- Job: carries three small servo motors behind a robot's elbow and closes the belt housing under them.
- Datum: the forearm's axis; x to the right and y up, in mm, seen from the motor side.
- Motor axes: (58.2, −20.2), (−25.4, 54.4) and (−56.1, −21.5). Each motor has a 40 mm pilot, 3 mm high, a 66 mm square flange 8 mm thick, and 5.5 mm holes at ±25, ±25.
- Each motor must shift at least 0.5 mm every way, to tension its belt or line up its gear.
- On the datum axis a 607 bearing, 19 mm outside and 6 mm wide, supports a 7 mm shaft from the housing side.
- The housing's rim is about 13 mm wide. Its outer edge follows 42 mm arcs about the motor axes and their tangents.
- The rim has three M6 threads, 14 mm deep, at (−73, 29.5), (40, 43) and (0, −56).
- Each motor weighs 2.7 kg and is 197 mm long; a belt pulls up to 230 N.
- 1,200 a year

The outline follows the housing's rim: 42 mm arcs joined by tangents. It is flat, so I laser-cut it from 7.94 mm plate and then bore and tap it. Aluminium 6061-T6 keeps weight off the arm.

The bearing sets the thickness. A 19 mm seat, 6 mm deep, leaves a lip of 1.94 mm round a 14 mm hole to stop the outer ring. The same thickness gives an M4 thread nearly two diameters.

M4 screws in the motors' 5.5 mm holes leave 0.75 mm of movement each way. The pilots must not block it, so their openings are 43 mm, 1.5 mm clear all round. The motors are therefore held by friction under their screws, not by the pilots.

The narrowest bridge between the bearing seat and a motor opening is 29 mm, plenty for 230 N of belt pull. Three 6.6 mm holes, spread round the rim, take the M6 screws into the housing.

The part in CadQuery (millimetres):

```python
"""Motor plate."""

import math
import cadquery as cq


def polar(radius, angle, about=(0, 0)):
    return about[0] + radius * math.cos(math.radians(angle)), about[1] + radius * math.sin(math.radians(angle))


def four_corners(x, y, about=(0, 0)):
    return [(about[0] + a * x, about[1] + b * y) for a, b in ((1, 1), (-1, 1), (-1, -1), (1, -1))]


LEAD_IN = 0.5
CLEAR = {3: 3.4, 4: 4.5, 5: 5.5, 6: 6.6, 8: 9, 10: 11, 16: 18}
MESH_PLAY = 0.02
MATCHED = MESH_PLAY / 2
ROLL_TEETH, ROLL_SHAFT_TEETH = (1, 156, -0.3, MATCHED), (1, 14, 0.3, MATCHED)
ROLL_FIRST_TEETH, ROLL_MOTOR_TEETH = (0.8, 70, -0.3, MATCHED), (0.8, 14, 0.3, MATCHED)
BELT_CENTRES = 60.05


def centres(a, b):
    return a[0] * (a[1] + b[1]) / 2


WRIST_MOTOR = dict(screws=four_corners(25, 25))
MOTOR_PLATE = 7.94
ROLL_SHAFT_AT = (centres(ROLL_TEETH, ROLL_SHAFT_TEETH), 0)
WRIST_MOTORS_AT = {"roll": polar(centres(ROLL_FIRST_TEETH, ROLL_MOTOR_TEETH), 217, ROLL_SHAFT_AT), "turn": polar(BELT_CENTRES, 115), "bend": polar(BELT_CENTRES, 201)}
MOTOR_SEAT = 43  # a motor slides 0.75 each way under its screws: to tension its belt, or to line up its gear
BELT_BOX = 42
MOTOR_PLATE_SCREWS = [(-73, 29.5), (40, 43), (0, -56)]


def shifted(points, by):
    return [(x + by[0], y + by[1]) for x, y in points]


def make_motor_plate():
    motors = list(WRIST_MOTORS_AT.values())
    motor_screws = [point for at in motors for point in shifted(WRIST_MOTOR["screws"], at)]
    return (
        cq.Workplane("XY")
        .polyline(motors).close()
        .offset2D(BELT_BOX, "arc")
        .extrude(MOTOR_PLATE)
        # motor seats and screws, from the top
        .faces(">Z").workplane(origin=(0, 0, 0))
        .pushPoints(motors).cskHole(MOTOR_SEAT, MOTOR_SEAT + 2 * LEAD_IN, 90)
        .pushPoints(motor_screws).hole(4)
        .pushPoints(MOTOR_PLATE_SCREWS).hole(CLEAR[6])
        # stepped centre bore, from below
        .faces("<Z").workplane(origin=(0, 0, 0))
        .pushPoints([(0, 0)]).cskHole(19, 19 + 2 * LEAD_IN, 90, depth=6)
        .pushPoints([(0, 0)]).hole(14)
    )


result = make_motor_plate()
```
